The hot face of a plate sealer: it presses a foil onto plastic well rims at up to 170 °C, with 200 N, and must not stick.

The rims cover 106 x 70 mm, and the face enters a frame window of 117 x 80 mm with up to 1 mm of position error front to back. Datum is the centre of the face, z up. The part hangs from M4 screws in its top at (±50, ±30). A thermal cut-out sits on top with M3 screws at (16, 29.5) and (40, 29.5).

Inside go two heating cartridges, 10 mm by 70 mm, 400 W each, and a temperature sensor, 4 mm by 40 mm. All their leads leave at the rear. All three must be replaceable. The part needs an earth connection of its own.

It should warm from 20 to 170 °C in well under 3 minutes at 556 W. A heat shield lies 24 mm above the face. Quantity: 800 a year.

Even heat and a fast warm-up point to aluminium: 6061-T6, milled, then coated with PTFE so that the foil releases.

The face is 112 x 76 mm. It passes the rims by 3 mm and keeps 2 mm front and back in the window, more than the position error. At 16 mm thick, 3 mm of metal remains above and below the 10 mm heater bores. The part weighs about 0.33 kg, so with its heaters 150 K takes roughly 49 kJ, or 90 s at 556 W before losses.

The heaters lie at x ±28, each in the middle of its half. Their bores run right through from the rear. The sensor has a 4.1 mm bore, 38 mm deep, at x −42. Set screws from the top hold all three, so each can be drawn out.

The cut-out's screws straddle the right heater, so it sits over the hottest metal. An M4 thread at (−13, 31) takes the earth lead; the coat is masked there and in the bores.

The model, in OpenSCAD:

```openscad
// Platen.

$fn = 96;

BLOCK_R = 4;
PLATEN = [112, 76, 16];
HEATER_D = 10;
HEATER_X = 28;
PROBE_D = 4;
PROBE_X = -42;
PROBE_DEEP = PLATEN[1] / 2;
GRUB_Y = 10;
CUT_OUT_AT = [HEATER_X, 29.5];
CUT_OUT_HOLES = 24;
PLATEN_EARTH = [-13, 31];
SPACERS = [100, 60];
PITCH = [[3, 0.5], [4, 0.7], [5, 0.8], [6, 1]];
eps = 0.01;

function grid(pitches, at = [0, 0]) =
    [for (i = [-1, 1], j = [-1, 1]) [at[0] + i * pitches[0] / 2, at[1] + j * pitches[1] / 2]];

function pair(pitch, at = [0, 0]) =
    [for (i = [-1, 1]) [at[0] + i * pitch / 2, at[1]]];

// A hole down from z = 0.
module hole(r, depth) {
    translate([0, 0, -depth])
        cylinder(r = r, h = depth + eps);
}

// A blind metric thread, drilled two pitches deeper.
module tapped(size, depth) {
    pitch = lookup(size, PITCH);
    hole((size - pitch) / 2, depth + 2 * pitch);
    hole(size / 2, depth);
}

// A level hole from the back, at half the platen's height.
module bore(x, r, depth) {
    translate([x, PLATEN[1] / 2, PLATEN[2] / 2])
        rotate([-90, 0, 0])
            hole(r, depth);
}

CUT_OUT_SCREWS = pair(CUT_OUT_HOLES, CUT_OUT_AT);
BORES = [-HEATER_X, PROBE_X, HEATER_X];

difference() {
    linear_extrude(PLATEN[2])
        offset(r = BLOCK_R)
            square([PLATEN[0] - 2 * BLOCK_R, PLATEN[1] - 2 * BLOCK_R], center = true);

    // all leads leave at the back, out of reach
    for (s = [-1, 1])
        bore(s * HEATER_X, HEATER_D / 2, PLATEN[1] + eps);
    bore(PROBE_X, PROBE_D / 2 + 0.05, PROBE_DEEP);

    translate([0, 0, PLATEN[2]]) {
        for (p = concat(grid(SPACERS), [PLATEN_EARTH]))
            translate(p) tapped(4, 8);
        for (p = CUT_OUT_SCREWS)
            translate(p) tapped(3, 7);
        for (x = BORES)
            translate([x, GRUB_Y]) hole(1.5, PLATEN[2] / 2);
    }
}
```
